- Closes the open front of a syringe pump's pusher, a hollow plastic block. The syringe plunger's flange is pinched against its inner face, so that the pump can also draw.
- Datum: y from the plunger's axis, z from the deck, x from the block's mouth, in mm.
- Mouth: y -31.5 to 45, z 1 to 36.
- Plungers are laid in from above. Their axes lie at z 18.7 for the smallest and about 37 for the largest; flanges are up to 34 across.
- Two 8 mm bushes stand out 4 from the mouth at y ±17.5, z 16. A 6.35 lead screw passes at y 32, z 16.
- Delivering, a half nut pushes on the inner face with 263 N, or up to 630 N when the motor stalls, over y 26 to 45, z 8.4 to 28. Drawing, the flange pulls with 80 N at y 0, z 15.
- At the end of the stroke, 4 is free before the mouth.
- Wiped with ethanol; 3,000 a year.

The half nut's 263 N tries to push the cap off the block, so the screws follow that load. Of seven 2.2 mm screws, four stand round the nut and take 66 N each on average, or 158 N in a stall. One sits below the plunger for the 80 N of drawing, and two hold the far end.

The cap is a flat plate, 76.5 x 35 x 3.5 mm, moulded in PA6-GF30 for stiffness. All its holes run straight through, so the mould needs no slides.

With 4 mm free, nothing may stand out in front. The screw heads sink 1.8 mm into 4.5 mm recesses and lie flush, with 1.7 mm of plate under them.

A V, open at the top and 30 mm wide there, lets the plunger's stem drop in from above. Its point is at z 15, below the smallest plunger's axis, and the plate beside and under it holds the flange.

The holes for bushes and lead screw are 8.3 mm, so the cap touches neither.

CAD program (FreeCAD, mm):

```python
"""Pusher cap."""

import FreeCAD as App
import Part
from FreeCAD import Vector

ROD_Y = 17.5
ROD_Z = 16
SCREW_Y = 32
CAP_T = 3.5
PUSHER_Y = (-31.5, 45)
PUSHER_Z = (1, 36)
BUSH_D = 8
CAP_VEE = (15, 15)
CAP_FLOOR = 1.7
CORNER_SCREWS = [(-27, 4.8), (-27, 30.5), (40.5, 4.8), (40.5, 31.5)]
INNER_SCREWS = [(0, 7.5), (21, 5.5), (26.5, 31.5)]  # they take the pinch on the plunger's flange and share the nut's thrust
CAP_SCREWS = CORNER_SCREWS + INNER_SCREWS

X = Vector(1, 0, 0)


def vee(bottom, half, rise):
    """A V that opens upward from its point."""
    points = [
        Vector(0, 0, bottom),
        Vector(0, half, bottom + rise),
        Vector(0, -half, bottom + rise),
        Vector(0, 0, bottom),
    ]
    return Part.Face(Part.makePolygon(points))


cap = Part.makeBox(
    CAP_T,
    PUSHER_Y[1] - PUSHER_Y[0],
    PUSHER_Z[1] - PUSHER_Z[0],
    Vector(0, PUSHER_Y[0], PUSHER_Z[0]),
)
cap = cap.makeFillet(1.5, [e for e in cap.Edges if e.BoundBox.XLength > CAP_T / 2])
cap = cap.makeFillet(0.8, [e for e in cap.Edges if e.CenterOfMass.x > CAP_T - 0.001])

cuts = [vee(CAP_VEE[0], CAP_VEE[1], PUSHER_Z[1] - CAP_VEE[0] + 0.1).extrude(X * CAP_T)]
for y in (-ROD_Y, ROD_Y, SCREW_Y):
    cuts.append(Part.makeCylinder(BUSH_D / 2 + 0.15, CAP_T, Vector(0, y, ROD_Z), X))
for y, z in CAP_SCREWS:
    cuts.append(Part.makeCylinder(1.25, CAP_T, Vector(0, y, z), X))
    cuts.append(Part.makeCylinder(2.25, CAP_T - CAP_FLOOR, Vector(CAP_FLOOR, y, z), X))
for tool in cuts:
    cap = cap.cut(tool)

result = cap
Part.show(result)
```
